- Job: outer race of a slewing bearing and gear of its worm drive, in one ring. Datum: slewing axis, z = 0 at the drive's base face.
- Worm: single-start, right-hand hourglass, axis at z = 70 and 282.5 mm off centre; ratio 102:1, normal module 5, pressure angle 14.5°, wheel helix 5°.
- Tooth load: 39 kN turning, 283 kN at rest, shared by about six teeth. Backlash at most 0.15°.
- Balls: 56 of 22 mm on a 422 mm circle at z = 72, up to 32.5 kN each. The inner race is 419 mm across.
- Inside, a seal lip of 427.4 mm free diameter rubs at z = 97.
- On top, at z = 116, sits a cover with a skirt of 502 mm bore reaching down to z = 106. On 479.4 mm come 20 M16 bolts, every 18° from 0°, M6 screws at 81°, 243° and 333°, and a grease nipple M8x1 at 99°.
- Housing: 524 mm bore, floor at z = 46.
- Yearly need: 2,000.

Teeth, race and load threads share one ring of 42CrMo4, so no joint lies between gear and bearing. It is a rolled ring, turned, drilled and hobbed. The raceway alone is induction hardened and ground; the teeth stay tempered.

The teeth span z = 50 to 84. Above them the collar is 501.8 mm across, just inside the 502.4 mm root circle, so the hob runs out over it. The same collar centres the cover's skirt. The M16 threads are 32 mm deep and end at z = 84, where the teeth begin.

Stub teeth 7.85 mm deep leave the worm a thicker core. Each is about 8.3 mm thick at the pitch circle: 283 kN over six teeth of 34 mm width gives 168 MPa in shear. They are cut 0.4 mm thin, which is 0.09° of backlash.

The lower tooth tips are bevelled 5 mm to lead them into the worm at assembly. The 425 mm bore bends the seal's lip by 1.2 mm.

The model, in FreeCAD:

```python
"""Worm wheel."""

import math
import FreeCAD as App
import Part
from FreeCAD import Vector

HEIGHT = 126
WHEEL_BORE = 425
WHEEL_Z, TEETH_TOP, WHEEL_TOP = 50, 84, 116  # the load's threads end above the teeth
COLLAR_D = 501.8
EDGE = 1
TOOTH_LEAD = 5
BOLTS = 20
BOLT_D = 16
BOLT_DEPTH = 32
LOAD_CIRCLE = 479.4
PLATE_SCREW_ANGLES = (81, 243, 333)
PORT_ANGLE = 99
PORT_DEPTH, PORT_REACH = 46, 31  # the ways from the grease nipple to the balls
RACE_D, RACE_Z = 422, 72
ARCH_R, ARCH_OFFSET = 11.5, 0.34
TEETH, MODULE, PRESSURE, HELIX, SHIFT, BACKLASH = 102, 5, 14.5, 5, 0.3, 0.4
HELIX_COS = math.cos(math.radians(HELIX))
PITCH_R = TEETH * MODULE / 2 / HELIX_COS
ROOT_R = PITCH_R + (SHIFT - 1.25) * MODULE
TIP_R = ROOT_R + math.pi * MODULE / 2  # stub teeth, half a pitch deep, leave the worm a root of 44
WORM_Z = 70
PLATE_SCREW = dict(d=6, length=16, head=10, key=5, clear=8, bore=11, sink=6.2, tap=15)  # M6 in this ring; the cover's own holes are tapped M8 to jack it off
PITCH = {6: 1, 8: 1, 10: 1.5, 12: 1.75, 16: 2}
NIPPLE_D = 8
NIPPLE_TAP = 7.5
GREASE_WAY = 4
NIPPLE_SPOT = 15
PORT_SINK = 3
COLLAR = [(COLLAR_D / 2, TEETH_TOP), (COLLAR_D / 2, WHEEL_TOP - 2 * EDGE), (COLLAR_D / 2 - EDGE, WHEEL_TOP)]
TOOTH_END = [(TIP_R - TOOTH_LEAD, WHEEL_Z), (TIP_R, WHEEL_Z + TOOTH_LEAD)]
BOLT_ANGLES = [360 * k / BOLTS for k in range(BOLTS)]
Z_AXIS = Vector(0, 0, 1)


def tan(degrees):
    return math.tan(math.radians(degrees))


def polar(r, degrees, z=0):
    a = math.radians(degrees)
    return Vector(r * math.cos(a), r * math.sin(a), z)


def on_circle(d, angles, z):
    return [polar(d / 2, a, z) for a in angles]


def radial(r, angle):
    """A place in the plane of the balls that faces the axis."""
    turn = App.Rotation(Z_AXIS, angle) * App.Rotation(Vector(0, 1, 0), -90)
    return App.Placement(polar(r, angle, RACE_Z), turn)


def turned(*points):
    corners = [Vector(r, 0, z) for r, z in points]
    face = Part.Face(Part.makePolygon(corners + corners[:1]))
    return face.revolve(Vector(0, 0, 0), Z_AXIS, 360)


def drill_depth(d, depth):
    return depth + 3 * PITCH[d]


def tapped(d, depth):
    """A blind tapped hole under z = 0, with its core hole."""
    core, end = (d - PITCH[d]) / 2, drill_depth(d, depth)
    return turned((0, 0), (d / 2, 0), (d / 2, -depth), (core, -depth), (core, -end), (0, -end - core * tan(31)))


def raceway():
    """The ball track's section: four arcs that touch the ball at 45 degrees."""
    centre = Vector(RACE_D / 2, 0, RACE_Z)
    reach = math.sqrt(ARCH_R**2 - ARCH_OFFSET**2) - ARCH_OFFSET
    middle = ARCH_R / math.sqrt(2) - ARCH_OFFSET
    arcs = []
    for u, v in ((1, 1), (-1, 1), (-1, -1), (1, -1)):
        arcs.append(Part.Arc(
            centre + Vector(u * reach, 0, 0),
            centre + Vector(u * middle, 0, v * middle),
            centre + Vector(0, 0, v * reach),
        ).toShape())
    return Part.Face(Part.Wire(arcs))


def grease_port(sink, depth):
    """Spot face, thread and way for a nipple, under z = 0."""
    spot = Part.makeCylinder(NIPPLE_SPOT / 2, sink, Vector(0, 0, -sink))
    way = Part.makeCylinder(GREASE_WAY / 2, depth, Vector(0, 0, -depth))
    thread = tapped(NIPPLE_D, NIPPLE_TAP).translated(Vector(0, 0, -sink))
    return spot.fuse(way).fuse(thread).removeSplitter()


def tooth_flank(side):
    """Three points of an involute flank, from root to tip."""
    pressure = math.atan(tan(PRESSURE) / HELIX_COS)
    thick = MODULE * (math.pi / 2 + 2 * SHIFT * tan(PRESSURE)) / HELIX_COS - BACKLASH
    points = []
    for r in (ROOT_R, PITCH_R, TIP_R):
        roll = math.acos(PITCH_R * math.cos(pressure) / r)
        half = thick / 2 / PITCH_R + math.tan(pressure) - pressure - math.tan(roll) + roll
        points.append((r, side * math.degrees(half)))
    return points


twist, step, width = math.degrees(tan(HELIX) / PITCH_R), 360 / TEETH, TEETH_TOP - WHEEL_Z
middle = -twist * (WORM_Z - WHEEL_Z)
left, right = ([polar(r, a + middle, WHEEL_Z) for r, a in tooth_flank(side)] for side in (-1, 1))
following = App.Rotation(Z_AXIS, step).multVec(left[0])
tooth = [
    Part.Arc(*left).toShape(),
    Part.Arc(left[-1], polar(TIP_R, middle, WHEEL_Z), right[-1]).toShape(),
    Part.Arc(*right[::-1]).toShape(),
    Part.Arc(right[0], polar(ROOT_R, middle + step / 2, WHEEL_Z), following).toShape(),
]
teeth = Part.Wire([edge.rotated(Vector(0, 0, 0), Z_AXIS, k * step) for k in range(TEETH) for edge in tooth])

spine = Part.Wire(Part.makeLine(Vector(0, 0, WHEEL_Z), Vector(0, 0, TEETH_TOP)))
helix = Part.makeHelix(360 / twist, width, 1).translated(Vector(0, 0, WHEEL_Z))
sweep = Part.BRepOffsetAPI.MakePipeShell(spine)
sweep.setAuxiliarySpine(helix, True, 0)
sweep.add(teeth)
sweep.build()
sweep.makeSolid()
wheel = sweep.shape()

wheel = wheel.cut(turned(TOOTH_END[0], (TIP_R + EDGE, WHEEL_Z), (TIP_R + EDGE, WHEEL_Z + TOOTH_LEAD + EDGE)))
wheel = wheel.fuse(turned((0, TEETH_TOP), *COLLAR, (0, WHEEL_TOP))).removeSplitter()
wheel = wheel.cut(Part.makeCylinder(WHEEL_BORE / 2, HEIGHT))
bore_edges = [
    e for e in wheel.Edges
    if isinstance(e.Curve, Part.Circle) and abs(e.Curve.Radius - WHEEL_BORE / 2) < 1e-4
]
wheel = wheel.makeChamfer(EDGE, bore_edges)
wheel = wheel.cut(raceway().revolve(Vector(0, 0, 0), Z_AXIS, 360))

bolt_hole = tapped(BOLT_D, BOLT_DEPTH)
wheel = wheel.cut([bolt_hole.translated(p) for p in on_circle(LOAD_CIRCLE, BOLT_ANGLES, WHEEL_TOP)])
screw_hole = tapped(PLATE_SCREW["d"], PLATE_SCREW["tap"])
wheel = wheel.cut([screw_hole.translated(p) for p in on_circle(LOAD_CIRCLE, PLATE_SCREW_ANGLES, WHEEL_TOP)])
wheel = wheel.cut(grease_port(PORT_SINK, PORT_DEPTH).translated(polar(LOAD_CIRCLE / 2, PORT_ANGLE, WHEEL_TOP)))
way = Part.makeCylinder(GREASE_WAY / 2, PORT_REACH, Vector(0, 0, -PORT_REACH))
wheel = wheel.cut(way.transformed(radial(RACE_D / 2, PORT_ANGLE).toMatrix()))

result = wheel.removeSplitter()
Part.show(result)
```
